Wanted: the moving half of a drone arm's fold joint. Datum: the fold axis; x outward, y along the axis, z up.
- It turns on a 5 mm pin in two pressed bushes, 7 mm outside, with 1 mm flanges; 21 mm over the flanges.
- Raised, it stops against a face at x −10, above z 10.5. Folded 90° down, it stops against one at x −14.5.
- A sprung lock pin, 4.88 mm, lies across at x −11, z 4.56. It can retreat 6 mm inward, must hold the raised arm without play, and must also hold it folded.
- The arm tube, 25 mm, starts at x 12. A half cap clamps it from below up to x 42.5, with four M2 screws at x 17 and 35, y ±15.5.
- Wires need a lane 12 mm wide below the pivot.

The rotor lifts with 25 N at x 248. Light, outdoors, 1,200 a year.

Thrust makes 25 × 0.248 = 6.2 N m at the pivot. The tongue's back carries it on the stop, 11.5 mm above the axis, as 540 N on about 26 mm²: 21 MPa. Milled 6061-T6 takes that, and anodising protects it.

The tongue is 19 mm wide, which leaves room for the bush flanges. It is open below by 12 mm, so the wires stay free while its legs swing beside them. Its tail has a jaw with a 7° ramp, shallow enough that load can't drive the lock pin out. The round tail, 14.2 mm in radius, passes the retracted pin by almost 1 mm, and a second notch catches the pin when the arm is down.

Outside a 3 mm collar, the sleeve is the tube's upper half socket, 28 mm across, with a rib on top. This half carries the bending into the collar, so its split face ends there in a 2 mm radius instead of a sharp corner.

CAD program (CadQuery, mm):

```python
"""Hinge sleeve."""

from math import cos, radians, sin, sqrt, tan
import cadquery as cq

FOLD = 90
LEAD_IN = 0.3
SPLIT = 0.1  # each half of a split clamp stands this far off the tube's middle: the halves meet before they can crush it
ROOT_FRONT = -14.5
LOCK_X, LOCK_Z = -11, 4.5
STOP_X = -10  # the face that the tongue bears on in flight
FORK_W = 21
WIRE_W = 12
BUSH_D = 7
BUSH_FLANGE_T = 1
LOCK_D, LOCK_PLAY, LOCK_TRAVEL = 5, 0.12, 6  # drawn back, the pin clears the tail by 0.9
LOCK_PIN_Z = LOCK_Z + LOCK_PLAY / 2
TUBE_D = 25
NECK_D, TONGUE_W = 26, FORK_W - 2 * BUSH_FLANGE_T
WIRE_BORE_D, WIRE_LEAD_IN, WIRE_SLOT_TOP = 11, 0.4, 8.5
HEEL_X, HEEL_Z = 3, ROOT_FRONT  # the folded arm stops on a heel at each side of the leads
TAIL_R, JAW_TIP_R, NOTCH_X, NOTCH_R, NOTCH_TOP = 14.2, 0.3, -6.3, 2.2, (6.5, 9)  # the lock's jaw
JAW_SLOPE = 7  # the ramp is too shallow for the arm's load to drive the pin back
JAW_Z = LOCK_PIN_Z - (LOCK_D - LOCK_PLAY) / 2 / cos(radians(JAW_SLOPE))  # the ramp's height under the middle of the pin
FOLD_NOTCH_W, FOLD_NOTCH_X = LOCK_D + 0.4, LOCK_X + 1  # the pin drops into this second notch when the arm is folded, and bears on its flat wall
COLLAR_X, SOCKET_X, RIM_X, SLEEVE_END = 9, 12, 38, 42.5
RIM_D, BARREL_D, COVE_R = 29, 28, 1.5
SPINE_ANGLE = 14  # from the rib along the sleeve's top to the cove at each side of it
FLANGE_W, FLANGE_TOP = 30, 4
GUSSET_R = 2
LUG_X, LUG_Y, LUG_R, LUG_BLEND = (17, 35), 15.5, 2.3, 1.6


def pairs(xs, y):
    return [(x, side * y) for x in xs for side in (1, -1)]


def turned(x, y, angle):
    a = radians(angle)
    return x * cos(a) - y * sin(a), x * sin(a) + y * cos(a)


def bore_with_lead(d, depth, lead=LEAD_IN):
    """A bore going down from z = 0, with a chamfer at its mouth."""
    return (
        cq.Workplane("XZ")
        .polyline([(0, 0), (d / 2 + lead, 0), (d / 2, -lead), (d / 2, -depth), (0, -depth)])
        .close()
        .revolve(360, (0, 0), (0, 1))
    )


LUGS = pairs(LUG_X, LUG_Y)


def tongue_side():
    """The tongue seen along the pivot: stop face, notch and ramped jaw, the round tail that keeps the drawn lock pin back while the arm swings, the notch for the folded arm, and the heel."""
    reach = TAIL_R + 2
    ramp_foot, ramp_top = [(x, JAW_Z + (x - LOCK_X) * tan(radians(JAW_SLOPE))) for x in (-reach, NOTCH_X)]
    side = cq.Workplane("XZ")
    body = (
        side.polyline([(0, -TAIL_R), (HEEL_X, HEEL_Z), (COLLAR_X, HEEL_Z), (COLLAR_X, reach),
                       (STOP_X, reach), (STOP_X, 0), (0, 0)])
        .close()
        .extrude(TONGUE_W, both=True)
    )
    jaw = (
        cq.Workplane("XZ")
        .polyline([ramp_foot, ramp_top, (NOTCH_X, NOTCH_TOP[0]), (STOP_X, NOTCH_TOP[1]), (STOP_X, reach), (-reach, reach)])
        .close()
        .extrude(TONGUE_W, both=True)
        .edges("|Y and >X")
        .fillet(NOTCH_R)
    )
    fold_notch = (
        cq.Workplane("XZ")
        .moveTo(*turned(FOLD_NOTCH_X - LOCK_TRAVEL / 2, LOCK_Z, FOLD))
        .slot2D(LOCK_TRAVEL + FOLD_NOTCH_W, FOLD_NOTCH_W, FOLD)
        .extrude(TONGUE_W, both=True)
    )

    def at_tail(edge):
        c = edge.Center()
        return c.x < -1 and abs(sqrt(c.x**2 + c.z**2) - TAIL_R) < 1e-4 and abs(c.z) > 1

    return (
        cq.Workplane("XZ")
        .circle(TAIL_R)
        .extrude(TONGUE_W, both=True)
        .union(body)
        .cut(jaw)
        .cut(fold_notch)
        .edges("|Y")
        .filter(at_tail)
        .fillet(JAW_TIP_R)
    )


def neck():
    """A horseshoe, open below: the leads pass under the pivot pin, between its legs, and stay free while the arm folds."""
    y, wire_y = TONGUE_W / 2, WIRE_W / 2
    shoulder = sqrt((NECK_D / 2) ** 2 - y**2)
    return (
        cq.Workplane("YZ", origin=(-TAIL_R - 1, 0, 0))
        .moveTo(wire_y, HEEL_Z)
        .lineTo(y, HEEL_Z)
        .lineTo(y, shoulder)
        .threePointArc((0, NECK_D / 2), (-y, shoulder))
        .lineTo(-y, HEEL_Z)
        .lineTo(-wire_y, HEEL_Z)
        .lineTo(-wire_y, WIRE_SLOT_TOP - wire_y)
        .threePointArc((0, WIRE_SLOT_TOP), (wire_y, WIRE_SLOT_TOP - wire_y))
        .close()
        .extrude(COLLAR_X + TAIL_R + 1)
    )


def collar():
    """Round above the flanges; below them it narrows to the heels."""
    y = sqrt((RIM_D / 2) ** 2 - FLANGE_TOP**2)
    return (
        cq.Workplane("YZ", origin=(COLLAR_X, 0, 0))
        .moveTo(TONGUE_W / 2, HEEL_Z)
        .lineTo(FLANGE_W / 2, -FLANGE_TOP)
        .lineTo(FLANGE_W / 2, FLANGE_TOP)
        .lineTo(y, FLANGE_TOP)
        .threePointArc((0, RIM_D / 2), (-y, FLANGE_TOP))
        .lineTo(-FLANGE_W / 2, FLANGE_TOP)
        .lineTo(-FLANGE_W / 2, -FLANGE_TOP)
        .lineTo(-TONGUE_W / 2, HEEL_Z)
        .close()
        .extrude(SOCKET_X - COLLAR_X)
    )


def spine():
    """The rib along the top of the barrel, level with the rim, between two coves."""
    coves = [turned(0, BARREL_D / 2 + COVE_R, side * SPINE_ANGLE) for side in (1, -1)]
    length = RIM_X - SOCKET_X
    start = (SOCKET_X, 0, 0)
    ring = cq.Workplane("YZ", origin=start).circle(RIM_D / 2).circle(TUBE_D / 2).extrude(length)
    return (
        cq.Workplane("YZ", origin=start)
        .polyline([(0, 0), *reversed(coves)])
        .close()
        .extrude(length)
        .intersect(ring)
        .cut(cq.Workplane("YZ", origin=start).pushPoints(coves).circle(COVE_R).extrude(length))
    )


def sleeve_flange():
    """The split face of the sleeve, with four screw lugs."""
    edge_y = FLANGE_W / 2
    # from the middle of a lug to the middle of the blend beside it
    blend_y = edge_y + LUG_BLEND - LUG_Y
    blend_x = sqrt((LUG_R + LUG_BLEND) ** 2 - blend_y**2)
    k = LUG_R / (LUG_R + LUG_BLEND)
    half = cq.Workplane("XY").moveTo(SOCKET_X, 0).lineTo(SOCKET_X, edge_y)
    for x in LUG_X:
        half = (
            half.lineTo(x - blend_x, edge_y)
            .tangentArcPoint((x - k * blend_x, LUG_Y + k * blend_y), relative=False)
            .threePointArc((x, LUG_Y + LUG_R), (x + k * blend_x, LUG_Y + k * blend_y))
            .tangentArcPoint((x + blend_x, edge_y), relative=False)
        )
    half = half.lineTo(SLEEVE_END, edge_y).lineTo(SLEEVE_END, 0).close().extrude(FLANGE_TOP, both=True)
    return half.union(half.mirror("XZ"))


def half_sleeve():
    """The upper half of the tube socket, slimmed to a barrel up to its rim."""
    length = SLEEVE_END - SOCKET_X
    waist = (
        cq.Workplane("XY")
        .moveTo((SOCKET_X + RIM_X) / 2, BARREL_D / 2 + COVE_R)
        .slot2D(RIM_X - SOCKET_X, 2 * COVE_R)
        .revolve(360, (0, 0), (1, 0))
    )
    below = (
        cq.Workplane("XZ")
        .moveTo(SOCKET_X, -RIM_D)
        .lineTo(SLEEVE_END, -RIM_D)
        .lineTo(SLEEVE_END, SPLIT)
        .lineTo(SOCKET_X + GUSSET_R, SPLIT)
        .tangentArcPoint((SOCKET_X, SPLIT - GUSSET_R), relative=False)
        .close()
        .extrude(FLANGE_W, both=True)
    )
    return (
        cq.Workplane("YZ", origin=(SOCKET_X, 0, 0))
        .circle(RIM_D / 2)
        .extrude(length)
        .cut(waist)
        .union(sleeve_flange())
        .cut(below)
        .cut(cq.Workplane("YZ", origin=(SOCKET_X, 0, 0)).circle(TUBE_D / 2).extrude(length))
    )


wire_bore = (
    bore_with_lead(WIRE_BORE_D, SOCKET_X - COLLAR_X, WIRE_LEAD_IN)
    .rotate((0, 0, 0), (0, 1, 0), -90)
    .translate((COLLAR_X, 0, 0))
)
bush_bore = (
    bore_with_lead(BUSH_D, (TONGUE_W - WIRE_W) / 2 + 1)
    .rotate((0, 0, 0), (1, 0, 0), -90)
    .translate((0, TONGUE_W / 2, 0))
)

sleeve = (
    neck()
    .intersect(tongue_side())
    .union(collar())
    .cut(wire_bore)
    .union(half_sleeve())
    .union(spine())
    .cut(bush_bore)
    .cut(bush_bore.mirror("XZ"))
    .cut(cq.Workplane("XY").pushPoints(LUGS).circle(2 / 2).extrude(RIM_D, both=True))
)

result = sleeve
```
